The robot runs on two small wheels and needs tyres that grip a school desk. Children pull them on and off by hand, without tools or glue.

Datum: the axle, with z = 0 at the rear face of the wheel's rim, z outward.
- Rim: 20.8 across, z 0 to 2.3, with a 0.3 mm chamfer in front.
- Ahead of it a disc, 17.6 across, stands out to z 3.0. Its holes reach 8.5 from the axle and must stay usable.
- The axle stands 20 mm above the desk.
- The gearbox's face is at z -3. Outward, stay within z 10.

Each wheel normally carries about 0.6 N, and up to 20 N under a child's hand. The drive slips at 35 mN m. Top speed is 85 rpm. Indoors, on wood and laminate; 40,000 a year.

Grip on a lightly loaded wheel calls for a soft material, and fitting by hand calls for one that stretches. Natural rubber, pressed in a mould, gives both.

The tyre is 40 mm across, to suit the axle's height, and 9 mm wide, from z -1 to 8. That leaves 2 mm to the gearbox.

Its bore is 20.3 mm, so the rim stretches it by 2.5% and friction carries the torque. A bead of 19.5 mm closes behind the rim; it stretches 7% as it passes over. In front, a lip covers the rim's shoulder down to the 17.6 mm disc and stops the tyre from sliding further in. The holes stay open. Whether the tyre creeps on the rim at 35 mN m has to be tested.

A groove 3.5 mm deep from the inner side and a dish on the outer one save rubber and leave the section softer. The tread has 18 blocks a side, staggered by half a block, so some rubber always meets the desk.

CAD program (build123d, mm):

```python
"""Tyre. Dished on the outside, cored from the inside, with staggered tread blocks.

The axle is the z axis, z outward. The rear face of the wheel's rim, z = 0 in the brief, is at z = 24 here.
"""

from build123d import *

PITCH = 6
PLATE_T = 3
RECESS_H = 0.7
WHEEL_FACE = 27
WHEEL_FACE_D = 17.6
RIM_D = 20.8
TYRE_D, TYRE_SIDE_D, TYRE_OUT, TYRE_W, TYRE_SHOULDER = 40, 38, 32, 9, 1.8
DISH_D, DISH_FLOOR_D, DISH_H, DISH_BORE = 28.8, 23.2, 3, 19.4
TYRE_BORE, TYRE_BEAD = RIM_D - 0.5, RIM_D - 1.3  # stretched 2.5% over the rim, with a bead behind it
TREAD_BLOCKS, GROOVE_W, GROOVE_FLOOR_D, GROOVE_PHASE = 18, 2, 34.8, 12
CUT = Mode.SUBTRACT
RIM_Z = WHEEL_FACE - RECESS_H
TYRE_MID = TYRE_OUT - TYRE_W / 2

inner, dish, back = TYRE_OUT - TYRE_W, TYRE_OUT - DISH_H, WHEEL_FACE - PLATE_T
with BuildPart() as tyre:
    with BuildSketch(Plane.XZ):
        Polygon((WHEEL_FACE_D / 2, RIM_Z), (TYRE_BORE / 2, RIM_Z), (TYRE_BORE / 2, back), (TYRE_BEAD / 2, back),
                (TYRE_BEAD / 2, back - 0.3), (RIM_D / 2 + 0.2, inner),
                (12.4, inner), (13.2, inner + 3.5), (14.8, inner + 3.5), (15.6, inner),  # core
                (TYRE_SIDE_D / 2, inner), (TYRE_D / 2, inner + TYRE_SHOULDER), (TYRE_D / 2, TYRE_OUT - TYRE_SHOULDER),
                (TYRE_SIDE_D / 2, TYRE_OUT), (DISH_D / 2, TYRE_OUT), (DISH_FLOOR_D / 2, dish), (DISH_BORE / 2, dish),
                (DISH_BORE / 2, WHEEL_FACE), (WHEEL_FACE_D / 2, WHEEL_FACE), align=None)
    revolve(axis=Axis.Z)
    for way, stagger in ((1, 0), (-1, 180 / TREAD_BLOCKS)):
        with BuildSketch(Plane.XY.offset(TYRE_MID)):
            with PolarLocations(GROOVE_FLOOR_D / 2, TREAD_BLOCKS, GROOVE_PHASE + stagger):
                Rectangle(PITCH, GROOVE_W, align=(Align.MIN, Align.CENTER))
        extrude(amount=way * TYRE_W, mode=CUT)

result = tyre.part
```
